A soft thumb strap on a therapy glove closes with a piece of hook tape sewn to its underside. The stitches need backing on the strap's outer face, or they will pull into the cloth.

Requirements:
- Hook tape: 22 x 10 mm, 0.5 mm thick, with 1 mm corner radii, directly opposite the backing.
- One seam goes through tape, strap and backing, 1 mm inside the tape's edge.
- The strap is 1.5 mm thick and about 12.4 mm wide at its narrowest beside the tape.
- The closure is peeled open daily and carries up to 18 N in shear.
- The outer face is visible and is touched by the other hand.
- 20,000 pieces a year.

The seam is about 56 mm long (two sides of 20 mm and two of 8 mm), so 18 N puts only 0.3 N on each millimetre. Thin woven tape, 0.5 mm thick, spreads that load without making the strap stiff. Its back must be coated, or the die-cut edges will fray toward the seam, which is only 1 mm away.

The patch has the outline of the hook tape, 22 x 10 mm with 1 mm corners. The seam therefore runs 1 mm inside both edges, and one steel-rule die cuts both pieces. It fits the 12.4 mm strap with cloth to spare on both sides. The rounded corners are less likely to catch when the strap is peeled open.

The model, in OpenSCAD:

```openscad
// Strap patch. It backs the stitches of the thumb strap's hook tape.

$fn = 96;

tape_l = 22;  // a patch of hook tape holds 18 N in shear on the loop face of the neoprene
tape_w = 10;
tape_t = 0.5;
radius = 1;

module strap_patch_blank() {
    offset(r = radius)
        square([tape_l - 2 * radius, tape_w - 2 * radius], center = true);
}

linear_extrude(height = tape_t)
    strap_patch_blank();
```
